- Job: join a ball stud to the plastic back of a mirror monitor; it can be unscrewed.
- Datum: the housing's back face Z 0, outward positive; stem axis X 0, Y 0; mm.
- Stud: ball centre at Z 16. Its 7.5 diameter collar seats 14 from there, at Z 2. Below that comes a knurled tail, 9 long and 6.1 over its crests, to be pressed in.
- Housing: wall 2 thick with an 11.8 hole; behind it a steel anchor, 3 thick, with an 11.5 hole and M3 threads at X ±15, Y ±10.
- Room: 41 x 34 on the back face; 10 deep inside. The stem's tube swings down to Z 7.
- Load: 100 N across the stud with a moment of 6 N m.
- Up to 80 C, in view; 30,000 a year.

The tail needs 9 mm of hole, but a plate that thick would foul the swinging tube. So I use a 3 mm plate, 39 x 29 mm, with an 11 mm spigot reaching 7 mm inward through housing and anchor. The moment then presses on the hole's wall with 6 x 6000 / (6 x 9²) = 74 MPa, which zinc alloy bears. The plate alone would offer 2 mm of hole and 1500 MPa.

Zinc die casting gives plate, spigot and screw holes in one shot, with 2 degrees of draft on each. The stud's hole is cored, then reamed to 6 mm for the press fit, and the plate is painted black.

The collar sits in a recess 1 mm deep, which sets the ball's distance. A 0.4 mm radius strengthens the spigot's root and just fits the housing's larger hole. The outer edge is rounded by 0.8 mm.

The model, in FreeCAD:

```python
"""Stem plate. Lies on the shell at Z = 0; its spigot reaches through shell and anchor."""

from math import radians, tan

import FreeCAD as App
import Part
from FreeCAD import Vector

BACK = -27.5
NECK_D = 6
NECK_L = 14
COLLAR_D = 7.5
HEAD_BALL = -43.5
STUD_DEPTH = 9
PLATE_W, PLATE_H, PLATE_T, SPIGOT_D = 39, 29, 3, 11
PLATE_R = 5
PLATE_SCREWS = [(x, y) for x in (-15, 15) for y in (-10, 10)]
M3_CLEAR = 3.4
PLATE_SEAT = BACK - HEAD_BALL - NECK_L


def post(x, y, d, z0, z1, draft):
    """A round post of diameter d at z0 that narrows toward z1."""
    h = abs(z1 - z0)
    return Part.makeCone(
        d / 2, d / 2 - h * tan(radians(draft)), h, Vector(x, y, z0), Vector(0, 0, z1 - z0)
    )


def drafted_plate(w, d, h, r, draft):
    """A plate with corners of radius r whose sides lean inward from Z = 0."""
    inset = h * tan(radians(draft))
    cx, cy = w / 2 - r, d / 2 - r
    along_x = Part.makePolygon([
        Vector(-cx, -d / 2, 0),
        Vector(-cx, d / 2, 0),
        Vector(-cx, d / 2 - inset, h),
        Vector(-cx, -d / 2 + inset, h),
        Vector(-cx, -d / 2, 0),
    ])
    along_y = Part.makePolygon([
        Vector(-w / 2, -cy, 0),
        Vector(w / 2, -cy, 0),
        Vector(w / 2 - inset, -cy, h),
        Vector(-w / 2 + inset, -cy, h),
        Vector(-w / 2, -cy, 0),
    ])
    body = Part.Face(along_x).extrude(Vector(2 * cx, 0, 0))
    parts = [Part.Face(along_y).extrude(Vector(0, 2 * cy, 0))]
    # quarter cones round the corners
    for x, y, angle in [(cx, cy, 0), (-cx, cy, 90), (-cx, -cy, 180), (cx, -cy, 270)]:
        corner = Part.makeCone(r, r - inset, h, Vector(0, 0, 0), Vector(0, 0, 1), 90)
        corner = corner.rotated(Vector(0, 0, 0), Vector(0, 0, 1), angle)
        parts.append(corner.translated(Vector(x, y, 0)))
    return body.multiFuse(parts).removeSplitter()


plate = drafted_plate(PLATE_W, PLATE_H, PLATE_T, PLATE_R, 2)
rim = [e for e in plate.Edges if all(abs(v.Z - PLATE_T) < 0.01 for v in e.Vertexes)]
plate = plate.makeFillet(0.8, rim)
plate = plate.fuse(post(0, 0, SPIGOT_D, 0, PLATE_SEAT - STUD_DEPTH, 2)).removeSplitter()

root = [
    e
    for e in plate.Edges
    if isinstance(e.Curve, Part.Circle)
    and abs(e.Curve.Center.z) < 0.01
    and e.Curve.Radius > 5.2
]
plate = plate.makeFillet(0.4, root)

plate = plate.cut(Part.makeCylinder(NECK_D / 2, 20, Vector(0, 0, -10)))
plate = plate.cut(post(0, 0, COLLAR_D + 0.5, PLATE_T, PLATE_SEAT, 5))  # seat for the stud's collar
for x, y in PLATE_SCREWS:
    plate = plate.cut(post(x, y, M3_CLEAR + 0.2, PLATE_T, 0, 2))

result = plate
Part.show(result)
```
